Two gas cells stand side by side over a perforated plate, and a piece is missing between them. It must lead outside air to each cell's face, keep that air out of the box around them, and press the cells into their sprung sockets.

Heights count from the plate. The box's floor surrounds the space up to 2.66 mm, with a window of 48 × 30 mm and 4 mm corners. The cells' faces are at 5.66 mm. Each cell is 20 mm across, and they stand at 12 mm either side of the window's centre, along its length. The robot shakes as it runs, and the air is damp. Cells are changed by hand. There are two such places per robot, 120 a year.

A block of closed-cell EPDM foam with two holes can guide, seal and push at once; open cells would let air through and soak up the damp. It is 9 mm thick and the cells leave it 5.66, so it is squeezed by 37 % and keeps pushing them home while the robot shakes.

The outline is 49 × 31 mm with 4.5 mm corners, half a millimetre larger than the window all round. It fills the window tightly and needs no frame.

Each hole is 15 mm. That leaves a 2.5 mm ring of foam against the cell's rim and opens the middle of its face to the plate. Between the two holes stand 9 mm of foam, and 5 mm remain at each end, so air that leaks past one cell does not reach the other.

Sheet foam is cut by laser and glued to the plate, so it stays put when a cell is pulled. The glue must be free of silicone: its vapour can poison a catalytic methane cell, which then reads too low.

CAD program (CadQuery, mm):

```python
"""Cell pad."""

import cadquery as cq

GRILLE_WINDOW = (48, 30)
CELL_X = 12
CELL_PAD_T, CELL_MOUTH = 9, 15  # foam that holds the cells in their sockets and leads the air to them

pad = (
    cq.Workplane("XY")
    .box(*(side + 1 for side in GRILLE_WINDOW), CELL_PAD_T, centered=(True, True, False))
    .edges("|Z")
    .fillet(4.5)
    .faces(">Z")
    .workplane(origin=(0, 0, CELL_PAD_T))
    .pushPoints([(-CELL_X, 0), (CELL_X, 0)])
    .hole(CELL_MOUTH)
)

result = pad
```
